Two upright posts, 70 mm wide and 672 mm apart between their inner faces, need a tie near the top that also steadies the upper ends of four UV lamps. Heights count from the deck's top and x from the middle between the posts: the lamps stand at x ±75 and ±225, in line with the posts' middle, and their 19 mm end caps lie between 924 and 950 high, each in a silicone sleeve that needs a 25 mm hole; the lamps are pulled out upwards. A cover with an opening 124 mm wide is lowered over the finished frame. A knock of 300 N across one post, 895 mm up, should be shared by both; the air is damp, and 50 are needed a year.

A channel, open at the top, does both jobs: its floor holds the lamps and its two flanges make it stiff. It is folded from 2 mm DC01, which welds well to steel posts, and powder coated after welding.

The channel is 120 mm wide, which leaves 2 mm on each side when the cover comes down, and 38 mm high. It is 672 mm long and butts against both posts. If half the knock crosses to the other post, the beam bends sideways with 150 N x 336 mm = 50 N m. Across its 120 mm width it has about 13,000 mm³, which alone would put the stress near 4 MPa. But the moment is greatest at the posts, and there only the floor is welded, as the flanges lie outside the posts' 70 mm. On the 62 mm between the posts' 4 mm corner radii the 2 mm floor has 2 x 62² / 6 = about 1,300 mm³, so the stress at the welds is near 39 MPa. DC01 bears at least 140 MPa before it yields, so this holds; the width is there for stiffness.

The floor lies 932 mm up, so the sleeves grip the lamps on their caps and not on the glass. Four 25 mm holes take the sleeves, and once the robot's lid is off the lamps draw straight out.

The part in CadQuery (millimetres):

```python
"""Top beam."""

import cadquery as cq

SKIN = 1.5
SHEET = 2
BEND_R = 2  # inside bend radius
RIVNUT_T = 0.5
TOWER_X = 368
POST_SECTION = (30, 70)
POST_OUT = TOWER_X - SKIN - RIVNUT_T
POST_IN = POST_OUT - POST_SECTION[0]
BEAM_Y, BEAM_Z, BEAM_H = 60, 932, 38
LAMP_X = (-225, -75, 75, 225)
GROMMET_HOLE = 25

beam = (
    cq.Workplane("XY", origin=(0, 0, BEAM_Z))
    .box(2 * POST_IN, 2 * BEAM_Y, BEAM_H, centered=(True, True, False))
    .edges("|X and <Z")
    .fillet(BEND_R + SHEET)
    .faces(">Z or <X or >X")
    .shell(-SHEET)
    .faces("<Z")
    .workplane(origin=(0, 0, BEAM_Z))
    .pushPoints([(x, 0) for x in LAMP_X])
    .hole(GROMMET_HOLE)
)

result = beam
```
